When a robot's quill reaches its lowest point, a collar near its upper end stops it. Depths in mm down from the quill's top end.

1. Quill: 25 across, hardened, with ball grooves over about a third of its girth. It has a groove for a 25 x 1.2 circlip from 2.7 to 4; the circlip's lugs reach 16.4 from the axis.
2. A rubber washer, 38 across and 3 thick, is stuck under the collar, whose underside must lie at 14.
3. The washer lands in a fixed cup of 46 bore. The collar's lowest 3 mm dip into it.
4. The stop takes 750 N: the lift's peak force and the load's weight.
5. No rattle or turning on the quill while it runs.
6. In view, and touched by hand; no paint.
7. 500 a year.

The stop force pushes the collar up the quill, so the circlip should take it, not friction. The collar's bore ends at 4 mm, right under the circlip. The groove's shoulder has 42 mm² (25 against 23.9 mm). With a third of that lost to the ball grooves, 750 N gives 27 MPa. A 35 mm recess round the circlip hides it and leaves room for its lugs.

Against rattle the collar is slit on one side by 2 mm and clamped by one M4 screw. The bore is 10 mm long, which leaves 1.25 mm above and below the screw head's 7.5 mm counterbore. The screw lies 16.5 mm from the quill's axis. At 18 mm its head would stand about 1.2 mm out of the collar's outside, where hands touch it; at 16.5 mm the head lies inside the 44 mm, and 1.2 mm of wall stays between counterbore and bore.

Its outside is 44 mm, to enter the 46 mm cup and still back the whole washer. I turn it from stainless 303, which stays clean under hands without paint.

The model, in build123d:

```python
"""Top collar. z points up, and the quill's top end lies at z = 767."""

import math
from typing import NamedTuple
from build123d import *

RIGHT = (0, -1, 0)
PITCH = {3: 0.5, 4: 0.7, 5: 0.8, 6: 1.0, 10: 1.0, 12: 1.0, 20: 1.0}  # ISO 261: coarse up to M6, fine above
CLEARANCE = {3: 3.4, 4: 4.5, 5: 5.5, 6: 6.6}  # ISO 273 medium
DRILL_POINT = 140
LEAD_IN = 0.5


class Holes(NamedTuple):
    """Holes of one size: their mouths, the way in, and the depth of the full diameter or of the thread."""
    at: list
    way: tuple
    d: float
    depth: float
    kind: str = "drilled"
    through: bool = True
    counterbore: tuple = (0, 0)
    sink: float = 0
    point: float = DRILL_POINT

    @property
    def core(self):
        return round(self.d - PITCH[self.d], 1) if self.kind == "tapped" else self.d

    @property
    def drilled(self):
        return self.depth + (0 if self.through else 3 * PITCH[self.d] if self.kind == "tapped" else 1 if self.kind == "reamed" else 0)


class Round(NamedTuple):
    """A corner of a profile that an arc leads to; a positive radius turns clockwise."""
    r: float
    z: float
    radius: float


def tapped(at, way, d, depth, through=False):
    return Holes(at, way, d, depth, "tapped", through)


def slope(degrees):
    return math.tan(math.radians(degrees))


QUILL_D = 25
QUILL_Z = (322, 767)
QUILL_GROOVE = (23.9, 763, 764.3)  # for a circlip DIN 471 25 x 1.2, which backs the collar
SLIT = 2
CLAMP_SEAT = 5
COLLAR_D, COLLAR_Z = 44, 753
COLLAR_RECESS = 35  # room for the circlip
COLLAR_PROFILE = [(QUILL_D / 2, COLLAR_Z, LEAD_IN), (COLLAR_D / 2, COLLAR_Z, LEAD_IN), (COLLAR_D / 2, QUILL_Z[1], 1), (COLLAR_RECESS / 2, QUILL_Z[1], LEAD_IN), (COLLAR_RECESS / 2, QUILL_GROOVE[1]), (QUILL_D / 2, QUILL_GROOVE[1])]


def clamp_holes(x, heights, radius):
    """Screws across a slit that lies along +x: a counterbored hole on one side, the thread on the other."""
    return [Holes([(x, radius, z) for z in heights], RIGHT, CLEARANCE[4], radius, counterbore=(7.5, radius - CLAMP_SEAT)), tapped([(x, 0, z) for z in heights], RIGHT, 4, math.sqrt(radius ** 2 - (x - 2) ** 2), True)]


COLLAR_CLAMP = clamp_holes(16.5, ((COLLAR_Z + QUILL_GROOVE[1]) / 2,), COLLAR_D / 2)  # so far in that the screw's head lies inside the collar's outside


def chamfered(profile):
    """A profile's corners (r, z); one with a third size is cut off by so much."""
    out = []
    for before, corner, after in zip(profile[-1:] + profile, profile, profile[1:] + profile[:1]):
        if len(corner) == 3 and not isinstance(corner, Round):
            here = Vector(*corner[:2])
            out += [tuple(here + (Vector(*other[:2]) - here).normalized() * corner[2])[:2] for other in (before, after)]
        else:
            out.append(corner)
    return out


def revolved(profile):
    corners = chamfered(profile)
    with BuildPart() as part:
        with BuildSketch(Plane.XZ):
            with BuildLine():
                for a, b in zip(corners[-1:] + corners, corners):
                    if isinstance(b, Round):
                        RadiusArc(a[:2], b[:2], b.radius)
                    elif math.dist(a[:2], b[:2]) > 1e-6:
                        Line(a[:2], b[:2])
            make_face()
        revolve(axis=Axis.Z)
    return part.part


def rounded(corners, radii):
    """A face through corners, which are rounded by one radius or each by its own."""
    radii = radii if isinstance(radii, (list, tuple)) else [radii] * len(corners)
    with BuildSketch() as sketch:
        with BuildLine():
            Polyline(*corners, close=True)
        make_face()
        for corner, radius in zip(corners, radii):
            if radius:
                fillet(sketch.vertices().sort_by_distance((*corner, 0))[0], radius)
    return sketch.sketch.face()


def oblong(w, h, r, u=0, v=0):
    return rounded([(u + a * w / 2, v + b * h / 2) for a, b in ((1, -1), (1, 1), (-1, 1), (-1, -1))], r)


def along_z(face, z0, z1):
    return Solid.extrude(Pos(0, 0, z0) * face, (0, 0, z1 - z0))


def drill(*sets):
    """Cuts sets of holes into the part that is being built."""
    for holes in sets:
        wide, deep = holes.counterbore
        r, core, end = holes.d / 2, holes.core / 2, holes.drilled
        entry = [(wide / 2, 0), (wide / 2, deep), (r, deep)] if wide else [(holes.sink / 2, 0), (r, holes.sink / 2 - r)] if holes.sink else [(r, 0)]
        floor = [(r, end), (0, end)] if holes.through else [(r, holes.depth), (core, holes.depth), (core, end), (0, end + core / slope(holes.point / 2))]
        tool = revolved([(0, 0), *entry, *floor])
        add([Location(Plane(p, z_dir=holes.way)) * tool for p in holes.at], mode=Mode.SUBTRACT)


with BuildPart() as part:
    add(revolved(COLLAR_PROFILE))
    add(along_z(oblong(COLLAR_D / 2, SLIT, 0, COLLAR_D / 2), COLLAR_Z, QUILL_Z[1]), mode=Mode.SUBTRACT)
    drill(*COLLAR_CLAMP)

result = part.part
```
